- The moving contact of one breaker pole: it joins two fixed contacts, and turns to break the current at both. It carries 160 A continuously.
- Datum: its axis, with the contacts closed and the arms level. Everything repeats after half a turn.
- Contact tips, 6 long, 5 wide and 1.5 thick, are brazed on, centred 20 out, their faces 3.5 below the axis on one arm and 3.5 above on the other.
- A 4 mm insulating rod on the axis carries it in a 5.5 wide slot of the crossbar. It must float at least 0.5 up and down so that both tips bear alike.
- Two 3 mm rollers in the crossbar press inward with 32 N each, centres 8.5 out, and can lift 1.8. With the breaker open they sit 10° past square to the arms. They give the contact force over 8° of overtravel.
- If a fault turns it more than 25° from the rollers' seats, it must stay open.
- At 30° open it lands on level ledges, 14.5 above and below the axis, 13.5 to 17.4 out.
- Arc plates leave a radius of 25 free.

One blank of 5 mm copper does everything: conductor, cam and stop. Piercing and blanking gives the whole outline in one tool, and silver plating follows.

The slot is 4.2 × 5.4 for the 4 mm rod, so the bridge floats 0.7 either way. Between slot and roller seats 4.3 of copper remains on each side: 2 × 4.3 × 5 = 43 mm². The arms narrow to 35 mm² beside the tips, which is 4.6 A/mm² at 160 A.

Each roller sits in a notch beside a lobe of radius 2, centred 6.5 out and 22° round. Overtravel pushes the roller up the lobe, which makes the contact force. At the top it has lifted 1.5, within its 1.8. Beyond, it runs on a plain 8.35 radius, so a thrown bridge stays open.

The backs of the arms are cut at 30° and land flat on the ledges. The ends run on past the tips to a radius of 24.3, as horns that lead the arc into the plates.

CAD program (CadQuery, mm):

```python
"""Bridge."""

from math import acos, cos, degrees, radians, sin
import cadquery as cq

SIDES = (-1, 1)
TIP_R = 20
TIP_Z = -3.5
TIP_T = 1.5
BRIDGE_T = 5
BRIDGE_BACK = 14.5
ROD_D = 4
FLOAT = 0.6
OPEN = 30
TOWER = 10
ROLLER_D = 3
ROLLER_R = 8.5
CAM_R, LOBE_AT, LOBE_R = 8.35, 6.5, 2  # a bridge that a fault throws past its lobes stays open until the breaker trips


def turned(point, angle):
    (x, y), a = point, radians(angle)
    return x * cos(a) - y * sin(a), x * sin(a) + y * cos(a)


def between(a, b, c):
    """The angle between sides a and b of a triangle, opposite side c."""
    return degrees(acos((a**2 + b**2 - c**2) / (2 * a * b)))


under = TIP_Z + TIP_T
half = [(-7, 4.4), *[turned((-y, BRIDGE_BACK), OPEN) for y in (14.5, 19.5)], (-TIP_R - 3, under), (-15.5, under), (-10, -4.4)]
roller = turned((0, ROLLER_R), TOWER)
lobe_angle = TOWER + between(ROLLER_R, LOBE_AT, LOBE_R + ROLLER_D / 2)
lobe = turned((0, LOBE_AT), lobe_angle)

# the cam's rim: a roller notch, the lobe beside it and a plain arc, twice round
notch_start = TOWER - between(CAM_R, ROLLER_R, ROLLER_D / 2)
lobe_end = lobe_angle + between(CAM_R, LOBE_AT, LOBE_R)
share = (ROLLER_D / 2) / (ROLLER_D / 2 + LOBE_R)
touch = tuple(r + (c - r) * share for r, c in zip(roller, lobe))

plane = cq.Workplane("YZ", origin=(-BRIDGE_T / 2, 0, 0))
cam = plane.moveTo(*turned((0, CAM_R), notch_start))
for turn in (0, 180):
    cam = (
        cam.threePointArc(turned((0, ROLLER_R - ROLLER_D / 2), TOWER + turn), turned(touch, turn))
        .threePointArc(turned((0, LOBE_AT + LOBE_R), lobe_angle + turn), turned((0, CAM_R), lobe_end + turn))
        .threePointArc(
            turned((0, CAM_R), (lobe_end + notch_start + 180) / 2 + turn),
            turned((0, CAM_R), notch_start + 180 + turn),
        )
    )
cam = cam.close().extrude(BRIDGE_T)

# it floats until both tips bear alike
slot = plane.slot2D(2 * FLOAT + ROD_D + 0.2, ROD_D + 0.2, 90).extrude(BRIDGE_T)

result = (
    plane.polyline([(s * y, s * z) for s in SIDES for y, z in half])
    .close()
    .extrude(BRIDGE_T)
    .union(cam)
    .cut(slot)
)
```
